- One half of a lid hinge on a portable stereo; two carry each lid.
- Datum: hinge axis, and the plane where the lid's eye begins (x = 0, outward); mm.
- Deck: plastic, 2.5 thick, its top 7 below the axis, reachable from underneath. A frame 1 high on it leaves 9.2 x 8.2, from x = -9.1 to 0.1.
- Lid eye: bore 5.7, from x = 0.3 to 3.1; turns up to 83°.
- Lid spring, on some blocks: coil of 4.6 inside diameter, from x = 4.4 to 17. Its legs load the block for good, with 8.3 N at x = 16.3 and 9.1 N the other way at x = 5.
- No grease; 70 °C in storage.
- Six in each set, so 600,000 a year.

A pin that turns dry in a plastic eye and stays loaded for years calls for acetal: it slides well and creeps little. The block is injection moulded, parted through the pin.

The pin has two steps. The first, 5.4 mm thick and 4 long, fills the lid's eye with 0.3 mm of play. The second, 4 mm thick, carries the spring's coil and ends at 17 mm.

The weakest place is the step at x = 4. There the legs give 8.3 x 12.3 - 9.1 x 1 = 93 N mm, and 93 / 6.3 mm³ = 15 MPa, low enough for a load that never goes away.

The foot is 9 mm long and narrows from 8 at the axis to 7.8 at the deck. It drops into the frame, which keeps it from turning, so one screw from below is enough. The hole is 2.3 mm wide and 8.5 deep, for a 2.9 mm tapping screw.

The part in CadQuery (millimetres):

```python
"""Hinge block."""

from math import acos, atan2, cos, hypot, pi, sin
import cadquery as cq

SMALL = 2.9  # tapping screws
PILOT = {SMALL: 2.3}
PIN_D = 5.4
PIN_L = 17

TOP_R = 4
CORNER_R = 0.5
CORNER_Y, CORNER_Z = 3.4, -6.5


def on(u, v, r, angle):
    """The point at an angle on a circle."""
    return (u + r * cos(angle), v + r * sin(angle))


def peg(d, length):
    """A pin along x with a rounded end."""
    return cq.Workplane("YZ").circle(d / 2).extrude(length).faces(">X").edges().fillet(0.5)


def hinge_foot():
    # direction of the normal to the right flank, tangent to the top and corner arcs
    normal = acos((TOP_R - CORNER_R) / hypot(CORNER_Y, CORNER_Z)) + atan2(CORNER_Z, CORNER_Y)
    middle = (normal - pi / 2) / 2
    foot = (
        cq.Workplane("YZ", origin=(-9, 0, 0))
        .moveTo(*on(0, 0, TOP_R, normal))
        .threePointArc((0, TOP_R), on(0, 0, TOP_R, pi - normal))
        .lineTo(*on(-CORNER_Y, CORNER_Z, CORNER_R, pi - normal))
        .threePointArc(on(-CORNER_Y, CORNER_Z, CORNER_R, pi - middle), (-CORNER_Y, CORNER_Z - CORNER_R))
        .lineTo(CORNER_Y, CORNER_Z - CORNER_R)
        .threePointArc(on(CORNER_Y, CORNER_Z, CORNER_R, middle), on(CORNER_Y, CORNER_Z, CORNER_R, normal))
        .close()
        .extrude(9)
    )
    pilot = cq.Workplane("XY", origin=(-4.5, 0, -7)).circle(PILOT[SMALL] / 2).extrude(8.5)
    return foot.cut(pilot)


# for the lid's eye, and for the spring
result = hinge_foot().union(peg(PIN_D, 4)).union(peg(4, PIN_L))
```
